- One a mower, 8,000 a year: the visible panel on the right flank of a robotic mower's floating shell.
- Datum: lawn under the drive axle; x left, y rear, z up, mm.
- Shell wall behind it: x −177 at z 72, leaning inward 1° as it rises. Holes for 4.2 mm screws, driven from inside, at (y, z) = (−245, 150), (−205, 128), (−195, 200). The first and third have round sockets, 8.4 across and 3 deep.
- Front edge meets an insert along (−303, 102), (−250, 197), (−134, 257), (−46, 269).
- Rear edge follows the wheel arch along (−46, 269), (−134, 206), (−168, 76).
- Lower edge runs straight from there to (−303, 102), just above a sloping shelf of the shell.
- Hedges scrape it; knocks must pass into the shell, which senses them.
- Sun and rain.

A flat plate is enough here: 3 mm of ASA for the sun, leaning in toward the top and the nose. At the screws it stands 21 to 31 mm off the shell's wall, so three hollow bosses bridge the gap and carry knocks across.

The boss ends are 8 mm across. Two drop into the 8.4 mm sockets and fix the panel's place with 0.2 mm of play all round. The other boss only takes a screw, so small errors in pitch don't force the plate.

The mould opens sideways, along the bosses. The face carries 21 level V-grooves at 7.7 mm pitch, each 2.8 mm wide and 1 mm deep. Their flanks open outward, so the panel leaves the cavity freely, and about 2 mm of wall remains under them. All but the lowest two, which are shorter, stop 7 mm from the front edge, which keeps that edge whole beside the insert.

The model, in CadQuery:

```python
"""Right panel."""

import math
import cadquery as cq

WALL = 3
NOSE_FOOT = 72
FLANK_X = 177
PANEL_AT, PANEL_SLOPE = (222, -166, 100), (0.175, -0.17)  # a point of the ribbed face; its run in x along y and along z
PANEL_FRONT = [(-303, 102), (-302, 126), (-294, 148), (-279, 169), (-250, 197), (-211, 225), (-173, 245), (-134, 257), (-95, 264), (-46, 269)]
PANEL_REAR = [(-46, 269), (-75, 255.5), (-105.5, 236), (-134, 206), (-152, 170), (-163, 130), (-168, 76)]
PANEL_CORNERS = (1, 10, 6)  # tip, rear, front
GROOVE_Z, GROOVE_PITCH, GROOVES, GROOVE_W, GROOVE_DEPTH, GROOVE_MARGIN = 96, 7.7, 21, 2.8, 1, 7
PANEL_SCREWS = [(-245, 150), (-205, 128), (-195, 200)]
BIG_PILOT = 3.3
BIG_BOSS = 9
DRAFT, PIN_DRAFT, PIN_SEAT = 1, 0.6, 9.5  # a core pin is straight for the length of its seat
FAR = 400


def slope(degrees):
    return math.tan(math.radians(degrees))


def ways(points, k):
    """The directions in which a line of points arrives at and leaves its point k."""
    return [(cq.Vector(points[i + 1]) - cq.Vector(points[i])).normalized() for i in (k - 1, k) if 0 <= i < len(points) - 1]


def beside(points, by):
    """A line of points in a plane, moved to its left."""
    moved = []
    for k, p in enumerate(points):
        normals = [cq.Vector(-w.y, w.x, 0) for w in ways(points, k)]
        n = sum(normals, cq.Vector(0, 0, 0))
        moved.append((cq.Vector(p) + n * (by / n.dot(normals[0]))).toTuple()[:2])
    return moved


def corner(a, b, c, radius):
    """Start, middle and end of the arc that rounds the corner b."""
    a, b, c = cq.Vector(a), cq.Vector(b), cq.Vector(c)
    u, v = (a - b).normalized(), (c - b).normalized()
    half = math.acos(u.dot(v)) / 2
    middle = b + (u + v).normalized() * (radius / math.sin(half) - radius)
    reach = radius / math.tan(half)
    return [p.toTuple()[:2] for p in (b + u * reach, middle, b + v * reach)]


def flank_x(z):
    return FLANK_X - (z - NOSE_FOOT) * slope(DRAFT)


PANEL = cq.Plane(origin=PANEL_AT, xDir=(PANEL_SLOPE[0], 1, 0), normal=(1, -PANEL_SLOPE[0], -PANEL_SLOPE[1]))


def panel_x(y, z):
    return PANEL_AT[0] + PANEL_SLOPE[0] * (y - PANEL_AT[1]) + PANEL_SLOPE[1] * (z - PANEL_AT[2])


def panel_slab(depth0, depth1):
    return cq.Workplane(PANEL).workplane(offset=-depth1).center(0, 75).rect(500, 350).extrude(depth1 - depth0)


def side_boss(y, z):
    """A screw boss from a side cover's back to the body's flank."""
    length = 45
    foot = (flank_x(z) + 0.1, y, z)
    r = (BIG_BOSS - 1) / 2
    boss = cq.Solid.makeCone(r, r + length * slope(PIN_DRAFT), length, cq.Vector(*foot), cq.Vector(1, 0, 0))
    return cq.Workplane(obj=boss).intersect(panel_slab(2, 60))


def pilot(y, z):
    """A cored hole with a lead-in at its mouth."""
    depth, r = 45, BIG_PILOT / 2
    hole = (
        cq.Workplane("XY", origin=(flank_x(z) + 0.1, y, z))
        .polyline([
            (-0.5, 0),
            (-0.5, r + 0.9),
            (0.4, r),
            (PIN_SEAT, r),
            (depth, r - (depth - PIN_SEAT) * slope(PIN_DRAFT)),
            (depth, 0),
        ])
        .close()
        .revolve(360, (0, 0, 0), (1, 0, 0))
    )
    return hole.intersect(panel_slab(WALL - 0.3, 60))


def panel_outline():
    front, rear = PANEL_FRONT, PANEL_REAR
    tip = corner(front[-2], rear[0], rear[1], PANEL_CORNERS[0])
    heel = corner(rear[-2], rear[-1], front[0], PANEL_CORNERS[1])
    toe = corner(rear[-1], front[0], front[1], PANEL_CORNERS[2])
    return (
        cq.Workplane("YZ", origin=(100, 0, 0))
        .spline([toe[2], *front[1:-1], tip[0]])
        .threePointArc(tip[1], tip[2])
        .spline([*rear[1:-1], heel[0]], includeCurrent=True)
        .threePointArc(heel[1], heel[2])
        .lineTo(*toe[0])
        .threePointArc(toe[1], toe[2])
        .close()
    )


def make_left_panel():
    panel = panel_outline().extrude(FAR - 100).intersect(panel_slab(0, WALL))

    field = (
        cq.Workplane("YZ", origin=(100, 0, 0))
        .spline(beside(PANEL_FRONT, -GROOVE_MARGIN))
        .lineTo(-56, 80)
        .close()
        .extrude(FAR - 100)
    )
    for k in range(GROOVES):
        z = GROOVE_Z + k * GROOVE_PITCH
        start = -320 + max(0, 2 - k) * 45  # the lowest two stop short of the shelf
        vee = [
            cq.Vector(panel_x(start, z + dz) + dx, start, z + dz)
            for dx, dz in ((GROOVE_DEPTH, -GROOVE_W), (-GROOVE_DEPTH, 0), (GROOVE_DEPTH, GROOVE_W))
        ]
        groove = cq.Solid.extrudeLinear(cq.Wire.makePolygon(vee, close=True), [], cq.Vector(PANEL_SLOPE[0], 1, 0) * 280)
        panel = panel.cut(cq.Workplane(obj=groove).intersect(field))

    for y, z in PANEL_SCREWS:
        panel = panel.union(side_boss(y, z)).cut(pilot(y, z))
    return panel


result = make_left_panel().mirror("YZ")
```
